The lower front of a driverless tug needs a cover that also forms the floor under its engine, 50 a year. With x aft of the vehicle's centre and z above ground, it starts under a sensor panel 840 mm wide at x -1118, z 862 and ends at the hull's front wall, 760 mm wide, at x -690; side panels are welded to its edges and carry it. A silencer of 130 mm diameter lies across at x -780, z 570, its 42 mm tailpipe pointing down at 220 mm right of centre and ending at z 464, and the engine's hot air must leave downward, but only behind a partition at x -990. An emergency stop for a 22 mm panel hole must be within reach from the front, in rain and road dirt.

Three flats and two bends make the whole shape from one laser-cut sheet of 2 mm DC01. The upper flat leans back to a crease at z 640, the second runs back to z 460 at x -990, and the floor goes on to 3 mm short of the hull. The width falls from 840 to 784 and then 760 mm, so it meets both neighbours.

The floor lies 45 mm under the silencer. It has 57 slots of 120 x 10 mm, 0.067 m² in all, and the foremost starts at x -978, behind the partition. Slots are left out round the tailpipe, which blows through a 70 mm hole with 14 mm of air all round, so the paint is not scorched by contact.

The stop button's 22.3 mm hole is on the centre line, 749 mm up. The cut edges are brushed before folding, so powder coating holds on them.

The model, in FreeCAD:

```python
"""Nose."""

import math
import FreeCAD as App
import Part
from FreeCAD import Vector

SKIN = 2
SIDE_Y = 422
FRAME_Y = SIDE_Y - SKIN
CHIN_X, CHIN_Z = -1118, 862  # the sensor panel's lower edge
NOSE_CREASE, NOSE_LOW, NOSE_BEVEL, NOSE_STOP_Z = (-1084, 640), (-990, 460), 28, 749
AIR_SLOT, FLOOR_SLOT_X, FLOOR_SLOT_L, FLOOR_SLOT_PITCH = 10, (-918, -772), 120, 22
STOP_HOLE = 22.3
HULL_X = 690
HULL_Y = 380
EXHAUST_X = -780


def drill(shape, spot, d, z_dir=Vector(0, 0, 1), depth=400):
    """The shape with a hole at a spot, half the depth to each side of it."""
    way = Vector(z_dir).normalize()
    return shape.cut(Part.makeCylinder(d / 2, depth, spot - way * (depth / 2), way))


def polygon(points):
    return Part.Face(Part.makePolygon(points + points[:1]))


def folded(stations, t, r=None):
    """Sheet of thickness t outside the facets between stations (x, z, half width), with bends of inside radius r."""
    r = r or t
    corners = [Vector(x, y, z) for x, z, y in stations]
    sides = [b - a for a, b in zip(corners, corners[1:])]
    lengths = [math.hypot(side.x, side.z) for side in sides]
    normals = [Vector(side.z, 0, -side.x).normalize() for side in sides]
    angles = [n1.getAngle(n2) for n1, n2 in zip(normals, normals[1:])]
    backs = [0] + [r * math.tan(angle / 2) for angle in angles] + [0]

    # each facet runs from where one bend ends to where the next begins
    flats = []
    for i, side in enumerate(sides):
        a = corners[i] + side * (backs[i] / lengths[i])
        b = corners[i + 1] - side * (backs[i + 1] / lengths[i])
        flats.append((a, b))

    pieces = []
    for (a, b), n in zip(flats, normals):
        face = polygon([Vector(a.x, -a.y, a.z), Vector(b.x, -b.y, b.z), b, a])
        pieces.append(face.extrude(n * t))
    for i, angle in enumerate(angles):
        n1, n2 = normals[i], normals[i + 1]
        edge = flats[i][1]
        y = min(edge.y, flats[i + 1][0].y)
        start, end = Vector(edge.x, -y, edge.z), Vector(edge.x, y, edge.z)
        section = polygon([start, end, end + n1 * t, start + n1 * t])
        pieces.append(section.revolve(start - n1 * r, n1.cross(n2), math.degrees(angle)))
    return pieces[0].multiFuse(pieces[1:]).removeSplitter()


def slot(x, y, z, length, width, depth):
    """Slot along X, centred on x, y and going down from z."""
    r = width / 2
    x1, x2 = x - length / 2 + r, x + length / 2 - r
    a, b = Vector(x1, y - r, z), Vector(x2, y - r, z)
    c, d = Vector(x2, y + r, z), Vector(x1, y + r, z)
    wire = Part.Wire([
        Part.LineSegment(a, b).toShape(),
        Part.Arc(b, Vector(x2 + r, y, z), c).toShape(),
        Part.LineSegment(c, d).toShape(),
        Part.Arc(d, Vector(x1 - r, y, z), a).toShape(),
    ])
    return Part.Face(wire).extrude(Vector(0, 0, -depth))


NOSE_TOP = (CHIN_X, CHIN_Z - 1)
NOSE_SLOPE = (NOSE_CREASE[0] - NOSE_TOP[0]) / (NOSE_TOP[1] - NOSE_CREASE[1])
NOSE_STOP_AT = Vector(NOSE_TOP[0] + NOSE_SLOPE * (NOSE_TOP[1] - NOSE_STOP_Z), 0, NOSE_STOP_Z)
NOSE_END = -HULL_X - 3
TAILPIPE = (EXHAUST_X, 220)
FLOOR_SLOTS = [(x, k * FLOOR_SLOT_PITCH) for x in FLOOR_SLOT_X for k in range(-15, 16) if math.dist((x, k * FLOOR_SLOT_PITCH), TAILPIPE) > 55]

stations = [(*NOSE_TOP, FRAME_Y), (*NOSE_CREASE, FRAME_Y - NOSE_BEVEL), (*NOSE_LOW, HULL_Y), (NOSE_END, NOSE_LOW[1], HULL_Y)]
nose = folded(stations, SKIN)
nose = drill(nose, NOSE_STOP_AT, STOP_HOLE, Vector(-1, 0, -NOSE_SLOPE), 10)
nose = drill(nose, Vector(*TAILPIPE, NOSE_LOW[1]), 70, depth=10)
# the engine's hot air leaves here
nose = nose.cut([slot(x, y, NOSE_LOW[1], FLOOR_SLOT_L, AIR_SLOT, SKIN) for x, y in FLOOR_SLOTS])

result = nose
Part.show(result)
```
